At the mouth of a fire monitor's nozzle this piece spreads the water into a thin ring-shaped sheet, which a sleeve outside then forms into jet or fog. It seats against the shoulder of a 16 mm stud; forward of that seat the stud is 12 mm thick, threaded M12 from 20 to 39 mm, and takes a locknut 18 mm across flats and 14.4 mm high, while the nozzle round it has a 62 mm bore that opens at 45° from 14 mm, past a corner broken by 3 mm, to 88 mm diameter at 27 mm. It must pass 30 L/s at 0.65 MPa with a flow coefficient of 0.85, takes up to 4.8 kN of forward thrust and meets grit at 36 m/s; 400 a year.

The flow needs 0.030 / (0.85 × 36) = 980 mm² of opening. A 45° cone that starts 20 mm wide at the seat runs parallel to the nozzle's flare at 7 / √2 = 4.95 mm, which gives that area on a 63 mm circle. The cone continues to 80 mm diameter at 30 mm, past the nozzle's end, so the sheet leaves with its direction settled.

Gritty water at this speed would wear the edge of an aluminium cone and so change the flow. It is stainless steel 304, turned in one piece.

The front is hollowed to save mass and to sink the nut. The floor of the hollow lies 21 mm from the seat, just past the start of the thread, and is 40 mm wide for a socket; the nut ends at 35.4 mm, inside the 38 mm length. Behind the cone 7.8 mm of wall remains. The thrust pushes the baffle on to the nut, which holds it through this thick web.

The model, in build123d:

```python
"""Baffle."""

import math
from build123d import *

STUD_D = 16
STUD_M = 12
BAFFLE_D = 80
BAFFLE_L = 38
BAFFLE_WEB = 21


def broken(profile):
    """A lathe profile of (diameter, z) corners; a third number chamfers that corner."""
    points = []
    for k, (d, z, *edge) in enumerate(profile):
        for d_next, z_next, *_ in (profile[k - 1], profile[k + 1]) if edge else ():
            share = edge[0] / math.hypot((d_next - d) / 2, z_next - z)
            points.append((d + (d_next - d) * share, z + (z_next - z) * share))
        points += [] if edge else [(d, z)]
    return points


def half_section(outside, inside=None):
    """The face that is revolved about z; both profiles run toward +z."""
    inside = inside or [(0, outside[0][1]), (0, outside[-1][1])]
    with BuildSketch(Plane.XZ) as section:
        Polygon(*[(d / 2, z) for d, z in dict.fromkeys(broken(outside) + broken(inside)[::-1])], align=None)
    return section.sketch


BAFFLE_OUT = [(STUD_D + 4, 0), (BAFFLE_D, (BAFFLE_D - STUD_D - 4) / 2), (BAFFLE_D, BAFFLE_L - 1), (BAFFLE_D - 2, BAFFLE_L)]
BAFFLE_IN = [(STUD_M + 1.1, 0), (STUD_M + 0.1, 0.5), (STUD_M + 0.1, BAFFLE_WEB), (40, BAFFLE_WEB), (68, BAFFLE_L - 3), (68, BAFFLE_L)]

with BuildPart() as baffle:
    revolve(half_section(BAFFLE_OUT, BAFFLE_IN), Axis.Z)

result = baffle.part
```
